A drone's frame is two flat 2 mm plates with their inner faces 40 mm apart, and it narrows to a waist 126 mm wide. We need the upright side wall that turns this waist into a stiff box, one on each side, with centre lines 117 mm apart. M3 screws come through both plates at 34 and 102 mm either side of the middle, 58.5 mm from the aircraft's centre line. Electronics reach out to 54.5 mm from that line and the plates end at 63 mm, so the wall stays between. When one diagonal pair of arms pulls at full thrust, the waist is twisted by 63 N m. Keep it light. It lives outdoors, next to fuel tanks, and we need 120 a year.

The twist runs round the box as shear. With 117 × 42 mm enclosed, each wall carries about 270 N. A full plate would be mostly idle metal, so this is a truss: three bays, each with a V of 4 mm diagonals. A diagonal takes about 400 N on 4 × 6 mm, or 17 MPa, which is low for 6061-T6.

The thickness comes from the screws. Threads go into the edge, and 6 mm leaves 1.5 mm either side of an M3. Each of the four posts is 8 mm wide and tapped from both ends, 8 mm deep.

Only the posts are 40 mm high. Between them the truss is 2 mm lower at top and bottom, so just eight short lands have to fit the gap. The outline is laser-cut with 3 mm radii in the openings, the edges are drilled and tapped in a jig, and the piece is anodised.

The model, in CadQuery:

```python
"""Waist web. A truss on four tapped posts, which alone bear on the plates.

Drawn lying flat: x runs along the aircraft from its middle, y is up from halfway between the plates,
and z is the thickness, with the screws' line at z = 3.
"""

import math
import cadquery as cq

FRAME_GAP = 40
WAIST_SCREWS = (-102, -34, 34, 102)
TRUSS_T, TRUSS_POST, TRUSS_BAR, TRUSS_RELIEF, TRUSS_TAP = 6, 8, 4, 2, 8

top, half_bay = FRAME_GAP / 2, (WAIST_SCREWS[1] - WAIST_SCREWS[0]) / 2
u, v = half_bay - TRUSS_POST / 2, top - TRUSS_RELIEF - TRUSS_BAR
du, dv = (TRUSS_BAR / 2 * math.hypot(u, 2 * v) / side for side in (2 * v, u))
openings = [[(du - u, v), (u - du, v), (0, dv - v)], *([(side * u, v - dv), (side * u, -v), (side * du, -v)] for side in (1, -1))]

posts = [(x, 0) for x in WAIST_SCREWS]
truss = (
    cq.Workplane("XY")
    .rect(WAIST_SCREWS[-1] - WAIST_SCREWS[0], FRAME_GAP - 2 * TRUSS_RELIEF)
    .extrude(TRUSS_T)
    .union(cq.Workplane("XY").pushPoints(posts).rect(TRUSS_POST, FRAME_GAP).extrude(TRUSS_T))
)
for side in (1, -1):
    taps = (
        cq.Workplane("XZ", origin=(0, side * top, TRUSS_T / 2))
        .pushPoints(posts)
        .circle(3 / 2)
        .extrude(side * TRUSS_TAP)
    )
    truss = truss.cut(taps)
for opening in openings:
    window = cq.Workplane("XY").polyline(opening).close().extrude(TRUSS_T).edges("|Z").fillet(3)
    for x in WAIST_SCREWS[:-1]:
        truss = truss.cut(window.translate((x + half_bay, 0, 0)))

result = truss
```
